- Rear shell of a robot's tablet head.
- Datum: tilt axis at mid-width, screen upright; y to the rear, z up.
- Front frame: rear edge at y −37.5, 286 x 204 with 20 mm corners, from z −25 to 179. Screw points at x ±134.5, z 4, 77 and 150.
- Hinge and tilt motor inside: x ±46, back to y 17, z −15 to 87.
- Neck: a fixed 32 x 25 tube, centred on the axis, that runs down out of the head. The head tilts 10° forward and 30° back round it.
- Two speakers, 36 across, at x ±104, z 77, facing rearward.
- Two feet of an antenna housing pass through the top at x ±14, each 8 wide, ahead of y −31.
- People touch and push it; no cable or screw may show from the front.
- Indoors. 50 a year, without an injection mould.

The motor needs depth only in the middle, so the shell is a flat tray for the tablet with a hump behind the hinge. The tray ends at y −23, the hump at y 22. Printing in nylon powder makes this shape, its screw posts and speaker seats in one piece, without a mould; it is then painted. The wall is 2.5 mm, but on the hump's sloping top it thins to 1.6 mm at y 12, which nylon powder still prints.

When the head leans back 30°, the neck's rear face comes to y 29 at the lower edge. A slot 34 wide therefore runs right through the hump's back, up to z 4. A wider opening, 54 mm, lies ahead of it.

Six 10 mm posts meet the frame's screw points. Their screws sit in 7 mm wells and go in from behind, out of sight of the person at the screen.

Each speaker has a ring of 36.6 mm bore and five slots, 22 x 2, as a grille. A notch 38 wide in the top edge lets the antenna's feet through with 1 mm at each side.

CAD program (FreeCAD, mm):

```python
"""Back cover."""

import math

import FreeCAD as App
import Part
from FreeCAD import Vector

SIDES = (1, -1)
FRONT = Vector(0, -1, 0)
REAR = Vector(0, 1, 0)
CLEAR = {2.5: 2.9, 3: 3.4, 4: 4.5, 5: 5.5, 6: 6.6}  # clearance holes, ISO 273
NECK_W = 32
HEAD_W, HEAD_H, HEAD_R, HEAD_MID, HEAD_WALL = 286, 204, 20, 77, 2.5
HEAD_JOINT = -37.5
HEAD_TOP, HEAD_FOOT = HEAD_MID + HEAD_H / 2, HEAD_MID - HEAD_H / 2
WINGS = ((HEAD_JOINT, HEAD_W, HEAD_FOOT, HEAD_TOP, HEAD_R), (-31, 284, -24, 178, 19), (-26, 278, -21, 175, 16), (-23, 266, -15, 169, 12))  # y, width, foot, top, radius
HUMP = ((-33, 150, -24, 150, 20), (12, 110, -24, 95, 12), (19, 104, -23.5, 88, 11), (22, 94, -20, 82, 8))
NECK_SLOTS = ((54, 4, -7), (NECK_W + 2, 30, 4))  # width, back, top; the gap behind the neck stays under 8, too narrow for a finger
HEAD_SCREW_X = 134.5
BACK_SCREWS = (4, 77, 150)
SPEAKER_X = 104
SPEAKER_D = 36


def both(points):
    """The points, and their twins on the other side of the robot."""
    return [(side * p[0], *p[1:]) for side in SIDES for p in points]


def rod(at, way, d, length):
    return Part.makeCylinder(d / 2, length, Vector(*at), way)


def slab(x0, x1, y0, y1, z0, z1):
    return Part.makeBox(abs(x1 - x0), abs(y1 - y0), abs(z1 - z0), Vector(min(x0, x1), min(y0, y1), min(z0, z1)))


def sleeve(at, way, bore, outside, length):
    return rod(at, way, outside, length).cut(rod(at, way, bore, length))


def rounded_rectangle(y, w, z0, z1, r):
    """A wire across y, centred on x = 0."""
    x = w / 2 - r
    arcs = []
    for i, (cx, cz) in enumerate(((x, z1 - r), (-x, z1 - r), (-x, z0 + r), (x, z0 + r))):
        angles = [math.radians(90 * i + a) for a in (0, 45, 90)]
        arcs.append([Vector(cx + r * math.cos(a), y, cz + r * math.sin(a)) for a in angles])
    edges = []
    for i, arc in enumerate(arcs):
        edges.append(Part.Arc(*arc).toShape())
        edges.append(Part.LineSegment(arc[2], arcs[(i + 1) % 4][0]).toShape())
    return Part.Wire(edges)


def head_loft(rows, wall=0.0):
    """A body along y through rounded rectangles, or the room inside it, which is open to the front."""
    rows = [(y - wall * share, w - 2 * wall, z0 + wall, z1 - wall, r - wall) for (y, w, z0, z1, r), share in zip(rows, (1, 0, 0.6, 1))]
    return Part.makeLoft([rounded_rectangle(*row) for row in rows], True, True)


def slot(x, y, z, length, width, depth):
    """A slot along x, cut from y towards the front."""
    r = width / 2
    h = length / 2 - r
    a, b = Vector(x - h, y, z - r), Vector(x + h, y, z - r)
    c, d = Vector(x + h, y, z + r), Vector(x - h, y, z + r)
    wire = Part.Wire([
        Part.LineSegment(a, b).toShape(),
        Part.Arc(b, Vector(x + h + r, y, z), c).toShape(),
        Part.LineSegment(c, d).toShape(),
        Part.Arc(d, Vector(x - h - r, y, z), a).toShape(),
    ])
    return Part.Face(wire).extrude(FRONT * depth)


back = WINGS[-1][0]
cover = head_loft(WINGS).fuse(head_loft(HUMP))
cover = cover.cut(head_loft(WINGS, HEAD_WALL)).cut(head_loft(HUMP, HEAD_WALL))
for x, z in both([(HEAD_SCREW_X, z) for z in BACK_SCREWS]):
    post = rod((x, HEAD_JOINT, z), REAR, 10, 20).common(head_loft(WINGS, HEAD_WALL / 2))
    cover = cover.fuse(post.common(slab(-200, 200, HEAD_JOINT, 0, -50, 200)))
    cover = cover.cut(rod((x, HEAD_JOINT, z), REAR, CLEAR[3], 3))
    cover = cover.cut(rod((x, HEAD_JOINT + 2.5, z), REAR, 7, 20))
for width, to, top in NECK_SLOTS:
    cover = cover.cut(slab(-width / 2, width / 2, HEAD_JOINT, to, HEAD_FOOT - 1, top))
cover = cover.cut(slab(-19, 19, HEAD_JOINT, -28, HEAD_TOP - 8, HEAD_TOP + 1))  # for the antenna housing's feet
for x, z in both([(SPEAKER_X, HEAD_MID)]):  # speaker seats and grilles
    cover = cover.fuse(sleeve((x, back - HEAD_WALL, z), FRONT, SPEAKER_D + 0.6, SPEAKER_D + 4, 3))
    for dz in (-10, -5, 0, 5, 10):
        cover = cover.cut(slot(x, back, z + dz, 22, 2, HEAD_WALL))

result = cover
Part.show(result)
```
